In an elbow lock, a tension spring pulls a lever back after each tug on its cable. One of these parts holds each end of the spring; both should be alike.

Depths are measured from the outer face of the lock's cage.

- Fixed end: a 2.48 mm hole through the cage wall, depth 0 to 3.0 mm.
- Moving end: a 2.48 mm hole in the lever's plate, depth 3.2 to 5.7 mm. The part also reaches out into a curved slot in the cage wall, 2.9 mm wide, whose ends stop the lever.
- Spring hook: 0.6 mm wire, centred at depth 8.15 mm. It must not creep along the part.
- Other moving pieces begin at depth 10.7 mm.
- Spring pull: 4.5 to 11 N. A hard tug on the cable presses the part against the slot's end with 160 N.
- Needed: 200 a year.

One plain turned pin serves both ends. It is 2.5 mm in diameter, so it presses into the 2.48 mm holes with 0.02 mm of interference and runs in the 2.9 mm slot with 0.2 mm on each side.

The pin is 10 mm long. Set 0.2 mm below the cage's outer face, it ends at a depth of 10.2 mm, half a millimetre short of the next moving piece. A groove 1 mm wide, turned to 1.8 mm diameter and centred 7.95 mm from the lead-in end, keeps the 0.6 mm hook in line.

The stop decides the strength. 160 N acts about 1.6 mm from the lever's plate: 256 N mm on a section modulus of 1.53 mm³ is 167 MPa. 42CrMo4 bears that without hardening. The spring's 11 N, 5.2 mm out from the cage wall, gives under 40 MPa.

A 0.3 mm chamfer at one end starts it in its hole.

The part in CadQuery (millimetres):

```python
"""Anchor pin. The return spring's hook lies in its groove.

Z starts at the lead-in end, 0.2 mm below the cage's outer face, and runs inward.
HOOK_Z and CAGE_OUT place the hook and that face from the lock's middle plane, both on the same side of it.
"""

import cadquery as cq

GAP = 0.2  # from the cage's outer face down to the pin's end
HOOK_D = 2.5
HOOK_Z = -6.55
HOOK_LENGTH, HOOK_GROOVE, HOOK_NECK = 10, 1, 1.8
CAGE_OUT = 14.7


def tie_groove(start, end, root):
    return cq.Workplane("XY", origin=(0, 0, start)).circle(root).circle(root / 2).extrude(end - start)


neck = HOOK_Z + CAGE_OUT - GAP
pin = (
    cq.Workplane("XY")
    .circle(HOOK_D / 2)
    .extrude(HOOK_LENGTH)
    .faces("<Z")
    .chamfer(0.3)
    .cut(tie_groove(neck - HOOK_GROOVE / 2, neck + HOOK_GROOVE / 2, HOOK_NECK))
)

result = pin
```
